A cable harness runs in an open channel along one prong of a robot's arm. Close it against weld spatter, dust and splashes, so that a fitter can open it again.

Datum: the channel's flat rim and the elbow axis.
- The rim is 16 mm wide. It runs round the elbow axis at 109 mm outer radius and ends 476 mm below it, about 153 mm wide there.
- M5 threads in the rim, across and along: (−67, −440), (−67, −280), (−67, −120), (±71, 71), (56, −140), (62, −280), (69, −440).
- A foam gasket, 2 mm when squeezed, lies on the rim.
- The harness stands up to 23 mm above the rim, its clamp 22 mm.
- Fixtures and castings knock against the arm. 400 covers a year.

The cover has to be a deep lid, since the harness stands 23 mm proud of the rim. Pressing it from sheet would need a large tool for only 400 a year, and thin sheet dents. It is therefore sand cast in aluminium A356 over a core, and only its rim and screw seats are machined.

It is 29 mm high with a 5 mm top. On the squeezed gasket, that leaves 26 mm inside above the arm's rim, 3 mm more than the harness needs.

The outline follows the prong, and the side walls are 16 mm thick at the foot, like the rim below, so the eight M5 screws pass through solid metal. Their heads sit in counterbores 9.8 mm deep, where nothing catches them. At the three screws at +56, +62 and +69, however, a closed counterbore would leave only about 1 mm of metal to the outer side, which the casting's scatter or a knock can break open. These three are therefore milled open to the outer side, at the same depth. Their seats reach about 6.2 mm from the screw's axis to that side, and the head needs 4.25 mm. The heads still lie at least 1.5 mm inside the outer side and 4.8 mm below the top. The outer sides have 2° of draft, and the top edge is rounded 6 mm.

CAD program (build123d, mm):

```python
"""Channel cover. z = 0 is its foot, which lies on the gasket 2 mm above the arm's rim; z points out of the arm, and the elbow axis is at (0, 700)."""

import math
from collections import namedtuple
from build123d import *

UPPER_ARM = 700
TOP = Plane.XY
BOTTOM = Plane((0, 0, 0), (1, 0, 0), (0, 0, -1))
STOCK = 3
LEAD_IN = 0.5
PRINT = 20
DRILL_POINT = 140
Metric = namedtuple("Metric", "pitch core clear head key counterbore")
METRIC = {3: Metric(0.5, 2.5, 3.4, 5.5, 2.5, 6.5), 4: Metric(0.7, 3.3, 4.5, 7, 3, 8), 5: Metric(0.8, 4.2, 5.5, 8.5, 4, 10), 6: Metric(1, 5, 6.6, 10, 5, 11),
          8: Metric(1.25, 6.8, 9, 13, 6, 15), 10: Metric(1.5, 8.5, 11, 16, 8, 18), 12: Metric(1.75, 10.2, 13.5, 18, 10, 20), 16: Metric(2, 14, 17.5, 24, 14, 26)}


def polar(radius, angle):
    return radius * math.cos(math.radians(angle)), radius * math.sin(math.radians(angle))


def bolt_circle(diameter, count, first=0, at=(0, 0)):
    return [(at[0] + x, at[1] + y) for x, y in (polar(diameter / 2, first + 360 * k / count) for k in range(count))]


def reversed_x(points):
    """The same outline seen from the other side."""
    return [(-x, *rest) for x, *rest in points[::-1]]


def rectangle(x0, x1, y0, y1, radius=0):
    return [(x0, y0, radius), (x1, y0, radius), (x1, y1, radius), (x0, y1, radius)]


def round_end(centre, radius, first, last, count):
    """Corners whose roundings join into one arc."""
    step = (last - first) / count
    return [(centre[0] + x, centre[1] + y, radius) for x, y in (polar(radius / math.cos(math.radians(step / 2)), first + step * (k + 0.5)) for k in range(count))]


def turns(points):
    """Each corner of an anticlockwise outline: its place, the ways in and out, the angle turned and its radius."""
    for before, here, after in zip(points[-1:] + points[:-1], points, points[1:] + points[:1]):
        spot = Vector(*here[:2])
        into, out = (spot - Vector(*before[:2])).normalized(), (Vector(*after[:2]) - spot).normalized()
        yield spot, into, out, math.atan2(into.cross(out).Z, into.dot(out)), here[2] if len(here) > 2 else 0


def inset(points, distance):
    moved = []
    for spot, into, out, angle, radius in turns(points):
        new = spot + Vector(0, 0, 1).cross(into + out).normalized() * (distance / math.cos(angle / 2))
        moved.append((new.X, new.Y, max(radius - distance * (1 if angle > 0 else -1), 2) if radius else 0))
    return moved


def roundings(points):
    """Start, middle and end of each corner's arc."""
    for spot, into, out, angle, radius in turns(points):
        run = radius * math.tan(abs(angle) / 2)
        middle = spot + (out - into).normalized() * (radius / math.cos(angle / 2) - radius) if radius else spot
        yield spot - into * run, middle, spot + out * run


def outline(points, z=0, side=TOP):
    arcs = [[side.from_local_coords(p + Vector(0, 0, z)) for p in arc] for arc in roundings(points)]
    edges = []
    for (start, middle, end), (following, _, _) in zip(arcs, arcs[1:] + arcs[:1]):
        if (end - start).length > 1e-4:
            edges.append(Edge.make_three_point_arc(start, middle, end))
        if (following - end).length > 1e-4:
            edges.append(Edge.make_line(end, following))
    return Wire(edges)


def edges_at(shape, side, z):
    return [e for e in shape.edges() if all(abs(side.to_local_coords(e @ t).Z - z) < 1e-3 for t in (0, 0.4, 1))]


def prism(points, z0, z1, side=TOP, draft=0, edge=0):
    """An outline drawn from z0 to z1, narrowing by the draft, with the far edge rounded."""
    if draft:
        solid = Solid.make_loft([outline(points, z0, side), outline(inset(points, abs(z1 - z0) * math.tan(math.radians(draft))), z1, side)], True)
    else:
        solid = Solid.extrude(Face(outline(points, z0, side)), side.z_dir * (z1 - z0))
    return solid.fillet(edge, edges_at(solid, side, z1)) if edge else solid


def spun(profile, side=TOP, at=(0, 0)):
    """An anticlockwise (radius, z) outline turned about the side's z."""
    centre = side.from_local_coords((*at, 0))
    return Solid.revolve(Face(outline(profile, 0, Plane(centre, side.x_dir, -side.y_dir))), 360, Axis(centre, side.z_dir))


def disc(d, z0, z1, side=TOP, at=(0, 0), draft=0, edge=0):
    far = d / 2 - abs(z1 - z0) * math.tan(math.radians(draft))
    profile = [(0, z0), (d / 2, z0), (far, z1, edge), (0, z1)]
    return spun(profile if z1 > z0 else profile[::-1], side, at)


Skim = namedtuple("Skim", "floor")  # the whole side is faced
Bore = namedtuple("Bore", "d floor top at seat", defaults=((0, 0), False))  # a seat is finished to H7 and has a lead-in
Land = namedtuple("Land", "inner outer floor top at seat", defaults=((0, 0), False))  # a ring cut round a spigot
Pocket = namedtuple("Pocket", "points floor top")
Slot = namedtuple("Slot", "points floor top")  # a cored opening whose walls are milled
Groove = namedtuple("Groove", "d floor top at")  # in a bore
Rebate = namedtuple("Rebate", "points floor top width")  # a step round the outside of an outline
Holes = namedtuple("Holes", "d points top depth tap thread counterbore sunk countersink ream", defaults=(0, 0, 0, 0, 0, False))


def clear(size, points, top, depth, sunk=0):
    return Holes(METRIC[size].clear, points, top, depth + 1, counterbore=METRIC[size].counterbore if sunk else 0, sunk=sunk)


def hole_profile(h):
    mouth = h.top + STOCK
    steps = [(0, h.top - h.depth - h.d / 2 / math.tan(math.radians(DRILL_POINT / 2))), (h.d / 2, h.top - h.depth)]
    if h.tap:
        steps += [(h.d / 2, h.top - h.thread), (h.tap / 2, h.top - h.thread)]
    if h.counterbore:
        steps += [(steps[-1][0], h.top - h.sunk), (h.counterbore / 2, h.top - h.sunk)]
    if h.countersink:
        steps += [(h.d / 2, h.top - (h.countersink - h.d) / 2), (h.countersink / 2 + 1, h.top + 1)]
    return steps + [(steps[-1][0], mouth), (0, mouth)]


def cutters(side, cut):
    """What one feature takes away."""
    if isinstance(cut, Skim):
        return [prism(rectangle(-1000, 1000, -1000, 1000), cut.floor, cut.floor + 30, side)]
    if isinstance(cut, Bore):
        r = cut.d / 2
        mouth = [(r, cut.top - LEAD_IN), (r + LEAD_IN + 0.2, cut.top + 0.2), (0, cut.top + 0.2)] if cut.seat else [(r, cut.top), (0, cut.top)]
        return [spun([(0, cut.floor), (r, cut.floor), *mouth], side, cut.at)]
    if isinstance(cut, Land):
        r = cut.inner / 2
        nose = [(r - LEAD_IN - 0.2, cut.top + 0.2), (r, cut.top - LEAD_IN)] if cut.seat else [(r, cut.top + 0.2)]
        return [spun([(r, cut.floor), (cut.outer / 2, cut.floor), (cut.outer / 2, cut.top + 0.2), *nose], side, cut.at)]
    if isinstance(cut, Groove):
        return [disc(cut.d, cut.floor, cut.top, side, cut.at)]
    if isinstance(cut, (Pocket, Slot)):
        return [prism(cut.points, cut.floor, cut.top, side)]
    if isinstance(cut, Rebate):
        return [prism(inset(cut.points, -cut.width), cut.floor, cut.top + 1, side) - prism(cut.points, cut.floor - 1, cut.top + 2, side)]
    return [spun(hole_profile(cut), side, at) for at in cut.points]


def machine(sides):
    """Cuts the features of each side out of the part that is being built."""
    for side, cuts in sides:
        for cut in cuts:
            add(cutters(side, cut), mode=Mode.SUBTRACT)


def casting(outside, room, *sides):
    with BuildPart() as piece:
        add(outside)
        if room:
            add(room, mode=Mode.SUBTRACT)
        for group in sides:
            machine(group)
    return piece.part


ARM_DRAFT = 1
ARM_FRONT = -88
ARM_BACK = 78
PRONG_FRONT = -64
STEP = 222
LEFT_RIM = 138
KNUCKLE, LEFT_RIM_WIDE = 111, 16
ELBOW_AT = (0, UPPER_ARM)
front_line = lambda z: ARM_FRONT + (PRONG_FRONT - ARM_FRONT) * (z - 40) / 555
PRONG = [(front_line(STEP), STEP, 16), (ARM_BACK, STEP, 16), (ARM_BACK, UPPER_ARM - 2 * (KNUCKLE - ARM_BACK * math.cos(math.pi / 6)), 60), *round_end(ELBOW_AT, KNUCKLE, -30, 210, 3),
         (PRONG_FRONT, UPPER_ARM - 2 * (KNUCKLE + PRONG_FRONT * math.cos(math.pi / 6)), 60)]
LEFT_PRONG = inset(reversed_x(PRONG), LEFT_RIM * math.tan(math.radians(ARM_DRAFT)))
CHANNEL = inset(LEFT_PRONG, LEFT_RIM_WIDE)
LEFT_COVER_HOLES = [(-67, 260), (-67, 420), (-67, 580), *bolt_circle(200, 4, 45, ELBOW_AT)[:2], (56, 560), (62, 420), (69, 260)]
CLOSED_HOLES, OPEN_HOLES = LEFT_COVER_HOLES[:5], LEFT_COVER_HOLES[5:]  # the last three lie too near the outer side for a closed counterbore
CHANNEL_COVER_HIGH, CHANNEL_COVER_SEAT = 29, 19.2


def channel_cover_outside():
    return prism(LEFT_PRONG, -STOCK, CHANNEL_COVER_HIGH, draft=2, edge=6)


def channel_cover_room():
    return prism(CHANNEL, -STOCK, CHANNEL_COVER_HIGH - 5, draft=3, edge=4) + prism(CHANNEL, -STOCK, -PRINT, draft=2)


def open_seat(x, y):
    """A counterbore that is milled out through the outer side."""
    r = METRIC[5].counterbore / 2
    return Pocket([(x - r, y - r, r), (x + 12, y - r, 0), (x + 12, y + r, 0), (x - r, y + r, r)], CHANNEL_COVER_SEAT, CHANNEL_COVER_HIGH + 1)


CHANNEL_COVER_SIDES = [(BOTTOM, [Skim(0)]), (TOP, [clear(5, CLOSED_HOLES, CHANNEL_COVER_HIGH, CHANNEL_COVER_HIGH, CHANNEL_COVER_HIGH - CHANNEL_COVER_SEAT),
                                                   clear(5, OPEN_HOLES, CHANNEL_COVER_HIGH, CHANNEL_COVER_HIGH), *(open_seat(*at) for at in OPEN_HOLES)])]

result = casting(channel_cover_outside(), channel_cover_room(), CHANNEL_COVER_SIDES)
```
